- The moving half of a steering end stop; it also trips two switches on the way.
- It rides on a bearing's outer ring at 108.5 radius. Datum: that ring's top face.
- Its seat there is a counterbore 14 wide and 8.6 deep, with an M8 screw through its middle into the gear below.
- Two fixed pins of 10 mm stand on the same circle, 108.5° either side of the dog's middle position. They reach from 12 down to 2 above the ring. Contact must come at 100°.
- Inductive switches sit flush in the plate 12 above the ring and sense steel up to 4 mm away.
- Steering torque at the stop: 380 N·m at most.
- 120 a year; dry, some grease.

The force at the stop is 380 / 0.1085 = 3.5 kN, sideways. It should not reach the screw, so the dog has a spigot of 13.9 that stands in the counterbore. It has 0.05 mm of play, where the M8 screw has 0.25 in its 8.5 hole: the spigot bears first. Its ring section of 95 mm² shears at 37 MPa.

A round dog needs no clocking and is turned from C45 bar. The 8.5° between contact and pin centre is 16 mm at this radius. Less the pin's 5 mm, that makes the dog 22 in diameter.

It stands 10.4 above the ring, so it overlaps the pins by 8.4 and passes the switches at 1.6. The screw's head sinks into a counterbore 8 deep, which keeps it out of that gap.

The part in CadQuery (millimetres):

```python
"""Steering dog. Its spigot's foot is at z = 0, which is 8.6 below the ring's top face."""

import cadquery as cq

LEAD_IN = 0.5  # chamfer at bores, spigots and shaft ends
DOG_D, DOG_H, DOG_SPIGOT, DOG_BORE, DOG_SINK = 22, 19, (13.9, 9), 8.5, (14, 8)

(spigot, neck), (sink, depth) = DOG_SPIGOT, DOG_SINK

# its spigot stands in a counterbore of the outer ring, which takes the blow
result = (
    cq.Workplane("XY")
    .circle(spigot / 2)
    .extrude(neck)
    .faces("<Z")
    .chamfer(LEAD_IN)
    .union(
        cq.Workplane("XY", origin=(0, 0, neck))
        .circle(DOG_D / 2)
        .extrude(DOG_H - neck)
        .faces(">Z")
        .chamfer(LEAD_IN)
    )
    .cut(cq.Workplane("XY").circle(DOG_BORE / 2).extrude(DOG_H))
    .cut(cq.Workplane("XY", origin=(0, 0, DOG_H - depth)).circle(sink / 2).extrude(depth))
)
```
